At the elbow of a robot arm, one housing joins the upper arm's tube to the elbow drive. Peak torque about the drive's axis is 107 N m.

From the seam face, z = 0: the gear set, 82 mm across, seats at 34 with twelve M3 on a 76 circle, first at 15°. The stator, 60 across, spans 40 to 60. The end plate's 58 mm pilot bears at 67.5, with four M3 on 66 at ±30° and ±150°. A 72.9 mm carrier starts at 98.5. The 88 mm cover seats on a gasket at 102, with four M2.5 at radius 40.5, at 0° and every 90°, in 3.5 mm sleeves that stand 1 mm into the housing.

The tube comes from the side at 0°, z = 60, and ends 48 from the axis; angles run anticlockwise, seen from the cover. It is 83 outside, with a 78 bore 14.5 deep, twelve radial M4 screws 7 from its end, the first 15° from the seam's side, and a 4 mm pin there, 30° from the seam's side toward 270°, that stands 3.5 into the bore. Three cores with 11 x 5 mm plugs run into it. Kitchen steam; 100 a year.

The cover and gear fix a slim barrel: 88 mm outside leaves 3 mm round the 82 mm gear bore. Since that wall is machined on its inside, I can cast it thicker and cut to size. Sand-cast A356 with cored rooms fits 100 a year.

The stub ends in an 83 mm shoulder with a spigot 77.95 across and 14 long, cored to 65. At 107 N m that section sees 107,000 / 24,000 = 4.5 MPa before its holes, and its 6.5 mm wall gives the radial M4 screws enough thread. These threads go right through and the spigot has 0.05 mm of play, so both get sealant against the steam.

The pin enters a keyway 4.05 wide and 4 deep, open at the spigot's end. It only clocks the tube; the shoulder sets the length, and the tube draws straight off. Behind the end plate the room widens to 79 mm, a 4.5 mm wall. A 14 x 37 mm window passes the cores: its upper 21.5 mm opens into the barrel, and the rest is a pocket that leads them past the end plate.

The model, in CadQuery:

```python
"""Elbow housing."""

import math
import cadquery as cq

EDGE = 0.4  # lead-in on every turned edge
FIT = 0.05  # play of a spigot, taken off the shaft
BOND = 0.05  # play of a bonded seat
KEYWAY_W, KEYWAY_PAST = 4.05, 0.5  # a dowel in each link's socket clocks the spigot by an open keyway
PITCH = {2: 0.4, 2.5: 0.45, 3: 0.5, 4: 0.7, 5: 0.8, 6: 1, 8: 1.25}
ADAPTER_T = 5
END_SCREWS_AT = (30, 150, 210, 330)

# strain wave gear and motor, size 20
gear_l = 29
ring_d = 82  # crossed roller bearing, outside
ring_pcd = 76
spline_w = 7.5
m, n = 3, 12  # ring of screws
ring_screw = 30
motor_d = 60
stack = 20
coil = 4.5  # height of the end windings
rear_d = 73  # the housing's bore behind the motor
end_pcd = 66
seat = gear_l + ADAPTER_T
stack_z = seat + 1.5 + coil
back = stack_z + stack + coil + 3

SPIGOT_L = 14
SLEEVE_IN = 1
SLEEVE_PLAY = 0.3

# cap
d = 88
cap_m = 2.5
screw_r = 40.5
sleeve_d = cap_m + 1

WALL = 4.5  # castings
WINDOW_W, WINDOW_FROM, WINDOW_TO = 14, -8, 29  # cable way from stub to barrel
TUBE_D = 83
TUBE_FIT = 78
TUBE_N = 12
TUBE_M = 4
NECK_D = 65
TUBE_DOWEL_AT = 30
TUBE_KEYWAY = 4

mid = 60  # seam to the stub's axis
top = 102  # seam to the cap
stub = 48  # axis to the stub's face
dowel_at = -TUBE_DOWEL_AT


def polar(r, angle):
    return (r * math.cos(math.radians(angle)), r * math.sin(math.radians(angle)))


def turn(outline):
    """Revolved about Z, from (diameter, z) points."""
    return (
        cq.Workplane("XZ")
        .polyline([(d / 2, z) for d, z in outline])
        .close()
        .revolve(360, (0, 0), (0, 1))
    )


def tapped(m, length, sink=(0, 0)):
    """A blind tapped hole is drawn at its major diameter for the length of its thread."""
    core = round(m - PITCH[m] + 0.001, 2)
    depth = length + 2 * PITCH[m]
    outline = [(0, 0.5), (sink[0] or m, 0.5)]
    if sink[0]:
        outline += [(sink[0], -sink[1]), (m, -sink[1])]
    outline += [(m, -length), (core, -length), (core, -depth), (0, -depth - 0.3 * core)]
    return turn(outline)


def drill(places, tool):
    return places.eachpoint(lambda place: tool.val().moved(place), True)


# stub with its spigot and cored room
floor = round(0.37 * d) + 3
stub_body = (
    cq.Workplane("YZ", origin=(0, 0, mid))
    .circle(TUBE_D / 2)
    .extrude(stub)
    .faces(">X")
    .workplane()
    .circle((TUBE_FIT - FIT) / 2)
    .extrude(SPIGOT_L)
    .faces(">X")
    .edges()
    .chamfer(EDGE)
    .faces(">X")
    .workplane()
    .circle(NECK_D / 2)
    .cutBlind(-(stub + SPIGOT_L - floor))
)

# Machined bores from the seam inward: gear, stator, pilot of the end plate.
# The cored room round the brake; the land behind it takes the encoder carrier and the cap's screws.
land = top - 12
barrel_room = turn([
    (0, 0),
    (ring_d + 2 * EDGE, 0),
    (ring_d, EDGE),
    (ring_d, seat),
    (motor_d + BOND + 2 * EDGE, seat),
    (motor_d + BOND, seat + EDGE),
    (motor_d + BOND, stack_z + stack),
    (motor_d - 2, stack_z + stack),
    (motor_d - 2, back),
    (rear_d, back),
    (rear_d, back + 5),
    (d - 2 * WALL, back + 10),
    (d - 2 * WALL, land - 5),
    (rear_d, land),
    (rear_d, top),
    (0, top),
]).rotate((0, 0, 0), (0, 0, 1), 170)

casting = cq.Workplane("XY").circle(d / 2).extrude(top).union(stub_body).cut(barrel_room)

window_floor = rear_d / 2 - 1.5
window = (
    cq.Workplane("YZ", origin=(window_floor, 0, mid + (WINDOW_FROM + WINDOW_TO) / 2))
    .slot2D(WINDOW_TO - WINDOW_FROM, WINDOW_W, 90)
    .extrude(d / 2 + 1 - window_floor)
)
casting = casting.cut(window)

# From the dowel out to the spigot's end, so that the shoulder alone sets the link's length, and the link draws off.
run = SPIGOT_L / 2
keyway = (
    cq.Workplane("XY", origin=(stub + SPIGOT_L / 2 + run / 2, 0, mid - TUBE_FIT / 2 - 1))
    .slot2D(run + 2 * KEYWAY_PAST + KEYWAY_W, KEYWAY_W)
    .extrude(TUBE_KEYWAY + 1)
    .rotate((0, 0, mid), (1, 0, mid), dowel_at)
)
casting = casting.cut(keyway)

spigot_thread = (
    cq.Workplane("YZ", origin=(0.5, 0, 0))
    .circle(TUBE_M / 2)
    .extrude(-((TUBE_FIT - NECK_D) / 2 + 1))
)
# the tool lies along x, the spigot's bolt circle is laid out flat and then stood up
spigot_threads = (
    drill(cq.Workplane("XY").polarArray(TUBE_FIT / 2, 180 / TUBE_N, 360, TUBE_N), spigot_thread)
    .combine()
    .rotate((0, 0, 0), (0, 1, 0), 90)
    .translate((stub + SPIGOT_L / 2, 0, mid))
)
casting = casting.cut(spigot_threads)

under = cq.Workplane(cq.Plane(origin=(0, 0, seat), xDir=(1, 0, 0), normal=(0, 0, -1)))
ring_threads = drill(
    under.polarArray(ring_pcd / 2, 180 / n, 360, n),
    tapped(m, spline_w + ring_screw + 3 - seat),
)
cap_threads = drill(
    cq.Workplane("XY", origin=(0, 0, top)).polarArray(screw_r, 0, 360, 4),
    tapped(cap_m, 7.5, sink=(sleeve_d + SLEEVE_PLAY, SLEEVE_IN)),
)
end_threads = drill(
    cq.Workplane("XY", origin=(0, 0, back)).pushPoints([polar(end_pcd / 2, a) for a in END_SCREWS_AT]),
    tapped(3, 6.5),
)

result = casting.cut(ring_threads).cut(cap_threads).cut(end_threads)
```
